A gear motor and a servo stand on a seed tank's floor, in the middle of the seed. They need a cover that also holds the servo. Datum: floor's upper face and gate axis, nose to −y; sizes in mm.

- Gear motor: on the axis, 22 across, 37 high with terminals.
- Servo: case 40.4 x 20, centred at y = −58.9, 37.2 high. Its ears, 54.5 overall, bear upward at z = 10.5, with screws at x = ±5, y = −34.2 and −83.7. Stall torque is 2 N m, on a pinion of 46 mm pitch diameter that meets the gate's gear at y = −46.
- Floor holes for 2.9 mm screws from below: radius 14.5 at 90°, 210° and 330°; and (0, −101.5).
- A cross lies at z = 41.
- Four feed openings in the floor: radii 22 to 38, 44° wide, centred at 41°, 131°, 221° and 311°. A foil under the floor covers the first 8° of each; the other 36°, on the 45° lines, stay free.
- Leads leave outside a 45° funnel that ends at radius 80.3 and has a slot 25.2 wide.
- Seed, dust, washing. 20 a year.

Seed must find no way in, so the cover is one closed hood, open only at the floor and at the far end of its nose. Its pockets and lead channel would be awkward to mill, and 20 a year don't pay for a mould. It is printed in PA12.

A 36 mm tower covers the gear motor and stays inside the feed openings' 22 mm inner radius. The servo's box is 25 mm wide, which fits the funnel's slot and leaves 2.2 mm walls. The hood is 40.7 mm high with a 1.7 mm roof, so it stays 0.3 mm under the cross.

The box's corner at x = 12, y = −31 covers up to 1.6 mm of the 311° opening. That is over the foil, so the feed stays free, but a sharp corner on the ear pocket would leave only 0.16 mm of foot beside the opening, too little to keep out dust and water. The pocket's corners are therefore rounded to 3 mm, which leaves 1 mm of foot and still clears the ear's own 1.6 mm rounding; the foot is bedded in silicone.

The servo goes in from below until its ears meet a ledge at 10.5 mm. At stall the pinion's teeth push with 2 N m / 23 mm = 87 N at y = −46. Over the 49.5 mm between the screws that puts 66 N on the end near the gear motor and 21 N on the other, little for two screws in nylon. All screws are 2.9 mm tapping screws in 2.3 mm holes, so no inserts are needed.

A 4.6 mm channel leads the wires through a 10 mm nose to y = −106, outside the funnel.

The model, in build123d:

```python
"""Drive housing. A hood on the tank floor over gear motor and servo, with no opening toward the load: their leads leave by its nose, outside the funnel, in silicone."""

import math
from build123d import *

PILOT = 2.3  # for 2.9 tapping screws in nylon
LEAD_IN = 0.5
FLOOR_T = 4
BOTTOM_Z = -391
FLOOR_Z = BOTTOM_Z + FLOOR_T
SPIDER_Z = -346
MODULE = 2
SHUTTER_TEETH = 46
PINION_TEETH = 23
SERVO_Y = -MODULE * (SHUTTER_TEETH + PINION_TEETH) / 2
HUB_SCREW_AT = [(14.5 * math.cos(math.radians(a)), 14.5 * math.sin(math.radians(a))) for a in (90, 210, 330)]
TOWER_D, SERVO_BOX_W, HOUSING_H, HOUSING_ROOF, LEAD_WAY = 36, 25, SPIDER_Z - FLOOR_Z - 0.3, 1.7, 4.6
SERVO_BOX_FROM, SERVO_BOX_TO = SERVO_Y - 22, SERVO_Y + 41
BOX_END_SCREW, HOUSING_NOSE = (0, SERVO_Y - 32.5), SERVO_Y - 37
SERVO_CASE = (40.4, 20)
SERVO_EARS = 54.5
SERVO_UP = 10
SERVO_AX = 10.1
SERVO_HOLES = [(x, y) for x in (-34.85, 14.65) for y in (-5, 5)]
SERVO_Z = FLOOR_Z + SERVO_UP + 0.5
GEAR_MOTOR_D = 22
LOW = (Align.CENTER, Align.CENTER, Align.MIN)
UP = (0, 0, 1)


def bore(at, along, d, depth, lead_in=0):
    with Locations(Plane(at, z_dir=along)):
        Cylinder(d / 2, depth, align=LOW, mode=Mode.SUBTRACT)
        if lead_in:
            Cone(d / 2 + lead_in, d / 2, lead_in, align=LOW, mode=Mode.SUBTRACT)


SERVO_SCREW_AT = [(-y, SERVO_Y - x) for x, y in SERVO_HOLES]

inside, ledge = HOUSING_H - HOUSING_ROOF, SERVO_Z - FLOOR_Z
servo_mid = SERVO_Y + SERVO_CASE[0] / 2 - SERVO_AX
with BuildPart() as housing:
    with BuildSketch():
        Circle(TOWER_D / 2)
        Rectangle(10, -HOUSING_NOSE, align=(Align.CENTER, Align.MAX))
        with Locations((0, (SERVO_BOX_FROM + SERVO_BOX_TO) / 2)):
            RectangleRounded(SERVO_BOX_W, SERVO_BOX_TO - SERVO_BOX_FROM, 4)
    extrude(amount=HOUSING_H)
    bore((0, 0, 0), UP, GEAR_MOTOR_D + 0.8, inside, LEAD_IN)
    with Locations((0, servo_mid, 0)):
        Box(SERVO_CASE[1] + 0.6, SERVO_CASE[0] + 0.6, inside, align=LOW, mode=Mode.SUBTRACT)
    with BuildSketch():  # the ears' pocket, rounded to leave 1 mm of foot beside a feed opening
        with Locations((0, servo_mid)):
            RectangleRounded(SERVO_CASE[1] + 0.6, SERVO_EARS + 2.5, 3)
    extrude(amount=ledge, mode=Mode.SUBTRACT)
    Box(LEAD_WAY, SERVO_EARS / 2 - servo_mid, inside, align=(Align.CENTER, Align.MAX, Align.MIN), mode=Mode.SUBTRACT)
    with Locations((0, 0, inside)):
        Box(LEAD_WAY, -HOUSING_NOSE, 9, align=(Align.CENTER, Align.MAX, Align.MAX), mode=Mode.SUBTRACT)
    for x, y in (*HUB_SCREW_AT, BOX_END_SCREW):
        bore((x, y, 0), UP, PILOT, 11, 0.4)
    for x, y in SERVO_SCREW_AT:
        bore((x, y, ledge), UP, PILOT, 9)

result = housing.part
```
